- Carries the drive from an air motor's rotor to a pinion on the same axis, and clamps the motor's front bearing.
- Measure forward from that bearing's front face. It is an 8 × 22 × 7, and only its inner ring, up to 12.4 mm across, may be touched.
- The rotor's nose has an M8 × 0.75 right-hand thread from 1 to 9.
- The pinion has a hexagon, 7.88 mm across flats, from 12.5 to 21.5. It must slide endways, as shims move it. Its 4 mm tail runs from 12.5 back to 5, into the rotor's nose.
- The pinion's bearing begins at 21.5 and must not be touched; the bore around is 19 mm.
- 0.31 N·m at stall, 25,500 rpm, clockwise seen from behind.
- Tightened to 8 N·m with a spanner.
- 5,000 a year.

A sleeve with a thread at one end and a hexagon socket at the other leaves the pinion free to slide while the thread clamps the bearing. It is turned from 42CrMo4, tapped, broached and hardened. In this direction of rotation, load tightens the right-hand thread.

The sleeve is 14 mm across and 20.5 mm long, so it stops 1 mm short of the pinion's bearing. Its last 2 mm are turned down to 12 mm, to press on the inner ring alone.

The socket is 8 mm across flats and 9 mm deep. It holds 8 mm of the pinion's hexagon with 0.12 mm play. Behind it the bore runs through, which lets the tail pass into the rotor.

Two 11 mm flats, 6 mm long, take the spanner. They lie over the thread and leave 1.5 mm of wall there.

The part in CadQuery (millimetres):

```python
"""Coupling. Z runs back from the socket's mouth; the bearing's front face is at Z = 20.5."""

import math

import cadquery as cq

DRIVE_THREAD = 8
DRIVE_HEX = 8
DRIVE_HEX_L = 9
COUPLING_D, COUPLING_L, COUPLING_FLATS, COUPLING_FLATS_Z = 14, 20.5, 11, (11, 17)
EDGE = 0.3

bore_r = DRIVE_THREAD / 2
outer_r = COUPLING_D / 2
collar_r = outer_r - 1
collar_z = COUPLING_L - 2

# Half section for a revolve about Z
coupling = (
    cq.Workplane("XZ")
    .polyline([
        (bore_r, 0),
        (outer_r - EDGE, 0),
        (outer_r, EDGE),
        (outer_r, collar_z - EDGE),
        (outer_r - EDGE, collar_z),
        (collar_r, collar_z),
        (collar_r, COUPLING_L - EDGE),
        (collar_r - EDGE, COUPLING_L),
        (bore_r, COUPLING_L),
    ])
    .close()
    .revolve(360, (0, 0, 0), (0, 1, 0))
)

# Hexagon socket with its corners on X
drive = (
    cq.Workplane("XY")
    .polygon(6, DRIVE_HEX / math.cos(math.radians(30)))
    .extrude(DRIVE_HEX_L)
)

# The cuts that leave two spanner flats
z0, z1 = COUPLING_FLATS_Z
flats = (
    cq.Workplane("XY", origin=(0, 0, z0))
    .rarray(COUPLING_FLATS + 4, 1, 2, 1)
    .rect(4, COUPLING_FLATS)
    .extrude(z1 - z0)
)

result = coupling.cut(drive).cut(flats)
```
